- Washable lining of a delivery robot's upper goods bay. It carries a drip tray with 10 kg of goods, which must stand level.
- Datum: top of the supporting shelf, on the centre line. Depths run forward from the back panel's front face.
- Room: 279 mm between the shelf's upturned edges, less 2.2 mm a side at their screw heads; roof 261 mm up; rear of the front frame 377 mm forward.
- That frame's window is 268 mm wide and ends 254 mm up.
- Back panel: M4 clearance holes at ±100, 32 and 215 mm up; a 6.5 mm locating hole in the middle, 128.5 mm up; a lamp slot of 72 × 14 mm, 207 mm up. A lens of 84 × 26 × 1 mm is bonded to the back of the lining, over its own lamp slot.
- Two screws in the roof, at ±110 and 344 mm forward, must be reached by a hex key from inside the bay.
- Food spills, daily wiping. It goes in from behind. 3,000 a year.

A one-piece tub has no joints to trap food, so I mould it in ABS, coloured through, with 3 mm walls. The mould's core leaves through the open front, so the tub widens that way: 261 mm outside at the back, 274 mm at the front, where the inside meets the 268 mm window. The floor has to stay level, so the ceiling takes the draft of both and falls toward the back. The floor rests on the shelf, which carries the 10 kg.

The back wall stands 10 mm ahead of the panel. Four bosses bridge that gap and hold heat-set M4 inserts, and a 5 mm pin finds the panel's middle hole first. Rounded edges at the back wipe clean. The lamp's slot matches the panel's, and the lens bonded behind it keeps spills from the lamp.

Two notches in the ceiling's front edge, about 6 mm wide at their closed ends, let the key through to the roof screws. They open forward, so the mould needs no slide for them.

The part in build123d (millimetres):

```python
"""Upper liner. The shelf's top is z = 0; the bay opens toward -y, and the back panel's front face lies at y = 165.9."""

import math
from functools import cache
from build123d import *

Y = Vector(0, 1, 0)
Z = Vector(0, 0, 1)
SIDES = (-1, 1)


def corners(a, b, centre=(0, 0)):
    return [(centre[0] + i * a, centre[1] + j * b) for i in SIDES for j in SIDES]


def both_sides(*points):
    return [(s * a, b) for s in SIDES for a, b in points]


HALF_L = 245
BODY_HALF_W = 204
CORNER = (123, 162)  # centre of each upright corner
CORNER_R = 78
WALL = 3
SEAM = 0.6
DRAFT = 1
CAP_BOSSES = both_sides((110, -178), (120, 200))
UPRIGHT, UPRIGHT_Y = 15.875, (-152, 158)
FRAME_BACK = UPRIGHT_Y[1] + UPRIGHT / 2
LINER_W, LINER_H, LINER_BACK, LINER_R = 274, (283, 257), 156, 7
LAMP_DROP, LAMP_WINDOW = 50, (72, 14)  # below the liner's top
BAY_FRAME = dict(half_w=178, half_l=214, corner=(128, 162), r=47)
INSERT = {3: (4, 4), 4: (5, 6)}  # heat-set inserts: hole, length


def tan(degrees):
    return math.tan(math.radians(degrees))


@cache
def plan(half_w, inset=0, half_l=HALF_L, corner=CORNER, r=CORNER_R):
    """The outline from above: four crowned sides, tangent to four round corners."""
    a, b, r = half_w - inset, half_l - inset, r - inset
    cx, cy = corner
    side, end = 2 * math.atan((a - cx - r) / cy), 2 * math.atan((b - cy - r) / cx)
    px, py = cx + r * math.cos(side), cy + r * math.sin(side)
    qx, qy = cx + r * math.sin(end), cy + r * math.cos(end)
    mx, my = cx + r / math.sqrt(2), cy + r / math.sqrt(2)
    with BuildSketch() as outline:
        with BuildLine():
            for s in SIDES:
                ThreePointArc((s * px, -py), (s * a, 0), (s * px, py))
                ThreePointArc((-qx, s * qy), (0, s * b), (qx, s * qy))
            for i, j in corners(1, 1):
                ThreePointArc((i * px, j * py), (i * mx, j * my), (i * qx, j * qy))
        make_face()
    face = outline.face()
    return face if face.normal_at().Z > 0 else -face


def prism(face, z0, z1, taper=0):
    """A face drawn from z0 to z1, narrowing by taper on its way."""
    way = Z if z1 > z0 else -Z
    with BuildPart() as solid:
        extrude(Pos(0, 0, z0) * face, amount=abs(z1 - z0), dir=way)
        if taper:
            draft(solid.faces().sort_by(Axis.Z)[1:-1], Plane(origin=(0, 0, z0), z_dir=way), taper)
    return solid.part


def pad(w, h, r=0, at=(0, 0)):
    """A rectangle with round corners, as a face."""
    with BuildSketch() as sketch, Locations(at):
        RectangleRounded(w, h, r) if r else Rectangle(w, h)
    return sketch.face()


def drum(z0, z1, half_w=BODY_HALF_W, inset=0, taper=0, **shape):
    return prism(plan(half_w, inset, **shape), z0, z1, taper)


def block(x=(-400, 400), y=(-400, 400), z=(-100, 1100)):
    (x0, x1), (y0, y1), (z0, z1) = sorted(x), sorted(y), sorted(z)
    return Solid.make_box(x1 - x0, y1 - y0, z1 - z0, Plane(origin=(x0, y0, z0)))


def outline_of(points):
    """A polygon; a third number rounds its corner."""
    with BuildSketch() as polygon:
        with BuildLine():
            Polyline([p[:2] for p in points], close=True)
        make_face()
        for p in points:
            if len(p) == 3:
                fillet(polygon.vertices().sort_by_distance((*p[:2], 0))[0], p[2])
    face = polygon.face()
    return face if face.normal_at().Z > 0 else -face


def cone(at, way, d, length, draft=0):
    """A round post from at along way, widening by draft on each side."""
    plane = Plane(origin=at, z_dir=way)
    if not draft:
        return Solid.make_cylinder(d / 2, length, plane)
    return Solid.make_cone(d / 2, d / 2 + length * tan(draft), length, plane)


def bay_drum(inset=0):
    return drum(-100, 1100, inset=inset, **BAY_FRAME)


LINER_DEPTH = LINER_BACK + BAY_FRAME["half_l"]
LINER_LEAN = 2 * LINER_DEPTH * tan(DRAFT)


def liner_body(height, wall=0):
    """The tub: its floor is level, so the ceiling takes the draft of both."""
    back = pad(LINER_W - LINER_LEAN - 2 * wall, height - LINER_LEAN - 2 * wall, LINER_R - wall, (0, (height - LINER_LEAN) / 2))
    with BuildPart() as body:
        add(Pos(0, LINER_BACK + 6, 0) * Rot(90 - DRAFT, 0, 0) * prism(back, 0, LINER_DEPTH + 60, -DRAFT))
        add(block(y=(-260, LINER_BACK - wall)), mode=Mode.INTERSECT)
        fillet(body.faces().sort_by(Axis.Y)[-1].edges(), 5 - wall)
    return body.part


def key_ways(height):
    """Two notches in the ceiling's edge, through which a key reaches the two roof screws."""
    notches = [outline_of([(x - 3, y + 4, 2), (x + 3, y + 4, 2), (x + 6.5, y - 40), (x - 6.5, y - 40)]) for x, y in CAP_BOSSES if y < 0]
    return [prism(notch, height / 2, 2 * height) for notch in notches]


def liner_bosses(height):
    return corners(100, height / 2 - 37, (0, height / 2 - 5))


def bay_liner(height):
    tips = [(x, FRAME_BACK, z) for x, z in liner_bosses(height)]
    with BuildPart() as liner:
        add(liner_body(height))
        add(liner_body(height, WALL), mode=Mode.SUBTRACT)
        add(bay_drum(WALL + SEAM), mode=Mode.INTERSECT)
        add([cone(tip, -Y, 9, FRAME_BACK - LINER_BACK + 1, 2 * DRAFT) for tip in tips])
        add([cone(tip, -Y, INSERT[4][0], FRAME_BACK - LINER_BACK) for tip in tips], mode=Mode.SUBTRACT)
        add(cone((0, FRAME_BACK + 4, height / 2), -Y, 5, FRAME_BACK + 5 - LINER_BACK, 2 * DRAFT))  # locating pin
        with BuildSketch(Plane.XZ.offset(-LINER_BACK)):
            with Locations((0, height - LAMP_DROP)):
                SlotOverall(*LAMP_WINDOW)
        extrude(amount=WALL, mode=Mode.SUBTRACT)
    return liner.part


@cache
def make_upper_liner():
    with BuildPart() as liner:
        add(bay_liner(LINER_H[1]))
        add(key_ways(LINER_H[1]), mode=Mode.SUBTRACT)
    return liner.part


result = make_upper_liner()
```
